Under each strand of a pallet conveyor we need a track for the chain to run on.

The seat is a flat steel bar, 50 mm wide between two walls, with M5 threads on its centre line at 0, ±240 and ±480 mm. Heights are from that seat. The chain is ISO 606 10B-2 with straight plates: pitch 15.875, rollers 10.16, inner width 9.65, rows at ±8.3 mm, plates 15 high, 32.7 mm over the plates. Its plates' tops must run at 27 mm, carrying up to 6 kN spread along the strand, at 0.2 m/s in both directions.

Idlers at either end begin 550 mm from the middle. The hall is dusty, and the strip should be replaceable with hand tools. Quantity: 240 a year.

The rollers should carry the load, not the plates, so the strip has two rails, 8.5 mm wide, one under each row. Their tops at 14.4 mm meet the rollers' undersides. The plates then hang 2 mm clear of the floor between, where some dust can lie.

HDPE slides quietly and needs no oil. Chain-guide profile is sawn to 1,080 mm, which leaves 10 mm to the idlers. The rails guide the inner plates with about 0.6 mm a side. Outer walls, 35 mm apart, end at 16 mm, below the chain's pins.

Both ends are mitred at 45° so that rollers climb on without a knock. Five countersunk M5 screws hold the strip. Each head sits in a 14 mm well, 5 mm under the plates, so some wear can't bring chain and screw together. The wells take only the inner 3 mm of each rail.

CAD program (FreeCAD, mm):

```python
"""Wear strip. Its ends are mitred, to lead the rollers on."""

import FreeCAD as App
import Part
from FreeCAD import Vector

CHAIN_TOP = 462
CLEAR = {3: 3.4, 4: 4.5, 5: 5.5, 6: 6.6, 8: 9, 10: 11, 12: 13.5}  # ISO 273 clearance holes
DRILL_POINT = 0.3  # length over diameter, at 118 degrees
CHAIN_10B2 = (15.875, 10.16, 9.65, 15, 1.6, (-8.3, 8.3))
CHAIN_WAY = 35
STRIP_L = 1080
STRIP_W = 42
STRIP_H = 16
STRIP_FLOOR = 10
STRIP_RAIL, PLATES_CLEAR, STRIP_SINK, SINK_DEPTH = 8.5, 2, 11.5, 3
WELL_D, WELL_RISE = 14, 0.5  # each countersink lies in the point of a drilled well, whose wall ends so far above it
STRIP_Z = CHAIN_TOP - CHAIN_10B2[3] - PLATES_CLEAR - STRIP_FLOOR
RAIL_TOP = CHAIN_TOP - (CHAIN_10B2[3] + CHAIN_10B2[1]) / 2 - STRIP_Z
WEAR_SCREWS = [(0, y) for y in (-480, -240, 0, 240, 480)]


def wear_profile():
    """Chain guide for ISO 606 10B-2."""
    bar = Part.makeBox(STRIP_W, STRIP_L, STRIP_H, Vector(-STRIP_W / 2, -STRIP_L / 2, 0))
    bar = bar.cut(Part.makeBox(CHAIN_WAY, STRIP_L, STRIP_H, Vector(-CHAIN_WAY / 2, -STRIP_L / 2, STRIP_FLOOR)))
    rails = [
        Part.makeBox(STRIP_RAIL, STRIP_L, RAIL_TOP, Vector(row - STRIP_RAIL / 2, -STRIP_L / 2, 0))
        for row in CHAIN_10B2[5]
    ]
    return bar.multiFuse(rails).removeSplitter()


bar, seat = wear_profile(), STRIP_FLOOR - SINK_DEPTH

mitred = Part.makePolygon([
    Vector(-STRIP_W, -STRIP_L / 2, 0),
    Vector(-STRIP_W, STRIP_L / 2, 0),
    Vector(-STRIP_W, STRIP_L / 2 - STRIP_H, STRIP_H),
    Vector(-STRIP_W, -STRIP_L / 2 + STRIP_H, STRIP_H),
    Vector(-STRIP_W, -STRIP_L / 2, 0),
])
guide = bar.common(Part.Face(mitred).extrude(Vector(2 * STRIP_W, 0, 0)))

hole_r, sink_r = CLEAR[5] / 2, STRIP_SINK / 2
sink_h = sink_r - hole_r  # 90 degree countersink
point_h = DRILL_POINT * WELL_D
well_z = seat + WELL_RISE
for x, y in WEAR_SCREWS:
    hole = Part.makeCylinder(hole_r, seat, Vector(x, y, 0))
    sink = Part.makeCone(hole_r, sink_r, sink_h, Vector(x, y, seat - sink_h))
    point = Part.makeCone(0, WELL_D / 2, point_h, Vector(x, y, well_z - point_h))
    well = Part.makeCylinder(WELL_D / 2, STRIP_H, Vector(x, y, well_z))
    for tool in (well, point, sink, hole):
        guide = guide.cut(tool)

result = guide.removeSplitter()
Part.show(result)
```
